This part guides the turning half of a punch press die holder and takes its rebound after each hit. Heights are from the turret face.
- Held in a steel flange bore of 101 mm, open from below. A lip at height 13 mm stops it upward; the corner there has a 0.5 mm radius.
- Inside it turns a nitrided steel spigot, 95.96 mm across, in short moves. Sideways play may shift the spigot's centre by 0.025 mm at most.
- Below it turns a nitrided steel ring, 100 mm across, its top at height 6.5 mm. The turning half needs 0.02 to 0.05 mm of end float before this ring touches.
- Grease comes down from above, in an oily place with shock.
- 300 a year.

Nitrided steel runs on both the bore and the lower end, so the bush is aluminium bronze, CuAl10, turned from tube.

It is 101.08 mm outside, a 0.08 mm press in the flange. Pressing closes the bore by an amount that varies from piece to piece. The bush therefore goes in with stock inside and is fine-bored in place to 96 mm. That gives 0.04 mm of play, or 0.02 mm of shift.

Its length is 6.47 mm, from the lip down to 6.53 mm, which leaves 0.03 mm of float over the ring. It is a closed ring without notches, so the spigot meets no edge as it turns.

The upper outside edge has a 0.5 mm chamfer to clear the radius under the lip. Both bore edges are broken by 0.2 mm.

The model, in OpenSCAD:

```openscad
// Bearing bush. A closed ring, pressed up against the flange's lip and bored there.

$fn = 360;

FLANGE_T = 13;
RING_ROOM_D = 101;
RING_T = 6;
RING_Z = 0.5;
JOURNAL_D = 96;
END_FLOAT = 0.03;
BUSH_PRESS = 0.08;
SPIGOT_Z = RING_Z + RING_T;
BUSH_D = RING_ROOM_D + BUSH_PRESS;
BUSH_Z = SPIGOT_Z + END_FLOAT;
EDGE = 0.5;
BREAK = 0.2;


module bush() {
    rotate_extrude()
        polygon([
            [JOURNAL_D / 2 + BREAK, BUSH_Z],
            [BUSH_D / 2, BUSH_Z],
            [BUSH_D / 2, FLANGE_T - EDGE],
            [BUSH_D / 2 - EDGE, FLANGE_T],
            [JOURNAL_D / 2 + BREAK, FLANGE_T],
            [JOURNAL_D / 2, FLANGE_T - BREAK],
            [JOURNAL_D / 2, BUSH_Z + BREAK]
        ]);
}

bush();
```
